Background: a robot's arm hangs from a turning shoulder shaft. This part joins the shaft's flange to the two flat plates that form the upper arm.
- Flange: 40 mm across, four M4 threads on a 30 mm circle at 45° to the arm's length, and a centring spigot 16 mm across and 1.8 mm high.
- Plates: parallel to the shaft's axis, one on each side, with their inner faces 32 mm apart. Each has two 5.5 mm holes, 19 mm either side of the axis and 9.5 mm out from the flange.
- Cables leave the shaft through its 12 mm bore and must pass on, in a bush of 12 mm outside diameter.
- Torque about the shaft: up to 8 N m, in both directions.
- Quantity: 160 a year.

A solid block does this with the fewest joints. I mill it from 6061-T6, 50 × 32 × 19 mm. The 32 mm is the distance between the plates, so they lie flat on its sides.

The flange side has a socket 16 mm across and 3 mm deep. It is deeper than the 1.8 mm spigot, so the block seats on the flange's face and not on the spigot. A 12 mm bore carries the cables and holds their bush. Four 4.5 mm holes take long M4 screws from outside into the flange.

Each side has two M5 threads, 12 mm deep. At 8 N m the plates pull in opposite directions with at most 8 / 0.032 = 250 N, or 125 N for each screw, which is little for M5. The threads sit 19 mm from the axis, which leaves about 3.6 mm of metal to the flange screws and 3.5 mm to the block's ends.

The part in CadQuery (millimetres):

```python
"""Hub block. Bolted to the shoulder's hub, with z along the axis; the upper arm's two plates lie against its sides."""

import math
import cadquery as cq

SIDES = (1, -1)


def paired(*spots):
    """Each spot, then its mirror image across the centre line."""
    return [(s * x, y) for x, y in spots for s in SIDES]


def polar(radius, angle):
    return radius * math.cos(math.radians(angle)), radius * math.sin(math.radians(angle))


CLEAR = {3: 3.4, 4: 4.5, 5: 5.5, 6: 6.6, 8: 9}
PITCH = {3: 0.5, 4: 0.7, 5: 0.8, 6: 1, 8: 1.25}
SHAFT_BORE = 12
PILOT_D = 16
HUB_SCREWS = [polar(15, a) for a in range(45, 360, 90)]
SOCKET_DEPTH = 3
SERVO_W = 32
HUB_BLOCK, BLOCK_PITCH, BLOCK_THREAD = (50, SERVO_W, 19), 38, 12

BLOCK_SCREWS = paired((BLOCK_PITCH / 2, HUB_BLOCK[2] / 2))

hub = (
    cq.Workplane("XY")
    .box(*HUB_BLOCK, centered=(True, True, False))
    .edges("|Z")
    .fillet(2)
    .faces("<Z")
    .workplane(origin=(0, 0, 0))
    .hole(SHAFT_BORE)
    .pushPoints([(0, 0)])
    .hole(PILOT_D, SOCKET_DEPTH)
    .pushPoints(HUB_SCREWS)
    .hole(CLEAR[4])
)
for side in ("<Y", ">Y"):
    hub = (
        hub.faces(side)
        .workplane(origin=(0, 0, 0))
        .pushPoints(BLOCK_SCREWS)
        .hole(5, BLOCK_THREAD)
    )
hub = (
    hub.faces("<Y")
    .workplane(origin=(0, 0, 0))
    .pushPoints(BLOCK_SCREWS)
    .hole(5 - PITCH[5])
)

result = hub
```
